This is the rotating housing of a small bevel differential, turning at 70 rpm with up to 535 N·m, in oil that stands 45 mm above its axis; 120 a year. Measured from its open face, a final gear closes it with six M8 screws on a 95 mm circle and a collar of 110 mm bore, 26 mm deep; a 14 mm cross pin lies at 27 mm; two pinions bear on 26 mm washers whose backs stand 36 mm either side of the axis, and their teeth reach a radius of 38 mm; one side gear's 45 mm washer seats at 54 mm, with its 32 mm hub reaching 59 mm; and a 6007 bearing (35 × 14 mm) sits from 66 to 80 mm, with a 25 mm shaft running out through it. The gear case leaves a 120 mm bore round it, ending at 66 mm.

Torque enters at the screws and leaves through the cross pin, so the wall between them does the work. I turn the body from C45 bar, 109.96 mm across to centre in the gear's collar, and mill the gear pocket from the open face.

The pocket is 79 mm round, 1.5 mm clear of the pinion teeth. The remaining 15.5 mm wall just takes M8 threads, 17 mm deep. Two flats at 36 mm seat the pinion washers, with 12 mm corner radii for the cutter.

At full torque each end of the pin presses with 535 / (2 × 0.0455) = 5.9 kN. Over 14 × 18 mm that is 23 MPa, low for C45. The hole is reamed straight through.

Oil gets in by two 20 mm windows. They are centred 40 mm from the open face, beyond the ends of the screw holes that lie in line with them. The bearing seat and a 25 mm bore finish the closed end.

The part in CadQuery (millimetres):

```python
"""Carrier. z runs along its axis toward the closed end; the open face is z = 34."""

import math
import cadquery as cq

BEARING = {6005: (25, 47, 12), 6007: (35, 62, 14), 6201: (12, 32, 10), 6202: (15, 35, 11), 6204: (20, 47, 14), 6205: (25, 52, 15)}
SEAT = 0.01  # a bearing's shaft seat, k6
DOME_Z = 100
CARRIER_BEARING_Z = DOME_Z
DIFF_Z, DIFF_HALF, CARRIER_D, CARRIER_END, CARRIER_PCD = 61, 27, 110, 97, 95
POCKET_D, POCKET_FLAT, POCKET_CORNER, CARRIER_THREAD = 79, 36, 12, 17
SIDE_HUB = 32
SIDE_HUB_END = 32
CROSS_PIN_D = 14
WINDOW_D = 20
WINDOW_Z = 74
SHAFT_D = 25


def polar(r, angle, centre=(0, 0)):
    return centre[0] + r * math.cos(math.radians(angle)), centre[1] + r * math.sin(math.radians(angle))


def cylinder(d, start, end):
    return cq.Workplane("XY", origin=(0, 0, start)).circle(d / 2).extrude(end - start)


def blind_hole(d, full, core, deep):
    """A hole up from z = 0: d wide to the depth full, then the drill's core to its point."""
    return (
        cq.Workplane("XZ")
        .polyline([(0, 0), (d / 2, 0), (d / 2, full), (core / 2, full), (core / 2, deep), (0, deep + 0.3 * core)])
        .close()
        .revolve(360, (0, 0), (0, 1))
    )


CARRIER_SEAT_END = CARRIER_BEARING_Z + BEARING[6007][2]
CARRIER_START, CARRIER_FLOOR, HUB_POCKET = DIFF_Z - DIFF_HALF, DIFF_Z + DIFF_HALF, SIDE_HUB_END + 1 - DIFF_HALF
CARRIER_SCREWS = [polar(CARRIER_PCD / 2, 60 * k) for k in range(6)]


def carrier_pocket():
    """Round for the side gears, with two flats for the pinions' thrust washers."""
    flats = cq.Workplane("XY", origin=(0, 0, DIFF_Z)).box(POCKET_D + 1, 2 * POCKET_FLAT, 2 * DIFF_HALF)
    return (
        cylinder(POCKET_D, CARRIER_START, CARRIER_FLOOR)
        .intersect(flats)
        .edges("|Z")
        .filter(lambda e: abs(e.Center().y) > 1)
        .fillet(POCKET_CORNER)
    )


# flange, bearing shoulder and bearing seat
part = (
    cylinder(CARRIER_D - 0.04, CARRIER_START, CARRIER_END)
    .faces("<Z").edges().chamfer(1)
    .faces(">Z").edges().chamfer(3)
)
shoulder = cylinder(42, CARRIER_END, CARRIER_BEARING_Z).faces(">Z").edges().chamfer(0.5)
seat = cylinder(35 + SEAT, CARRIER_BEARING_Z, CARRIER_SEAT_END).faces(">Z").edges().chamfer(0.6)
part = part.union(shoulder).union(seat)

# shaft bore
part = part.cut(cylinder(SHAFT_D, CARRIER_START, CARRIER_SEAT_END))
part = part.faces(">Z").edges(cq.selectors.RadiusNthSelector(0)).chamfer(1)

# gear pocket, and the side gear's hub pocket in its floor
part = part.cut(carrier_pocket()).cut(cylinder(SIDE_HUB, CARRIER_FLOOR, CARRIER_FLOOR + HUB_POCKET))
part = part.edges(cq.selectors.NearestToPointSelector((0, 0, CARRIER_FLOOR))).chamfer(0.5)

# cross pin and windows
part = part.cut(cq.Workplane("XZ").center(0, DIFF_Z).circle(CROSS_PIN_D / 2).extrude(CARRIER_D, both=True))
part = part.cut(cq.Workplane("YZ").center(0, WINDOW_Z).circle(WINDOW_D / 2).extrude(CARRIER_D, both=True))

screw_hole = blind_hole(8, CARRIER_THREAD, 6.8, CARRIER_THREAD + 4)
for place in CARRIER_SCREWS:
    part = part.cut(screw_hole.translate((*place, CARRIER_START)))

result = part
```
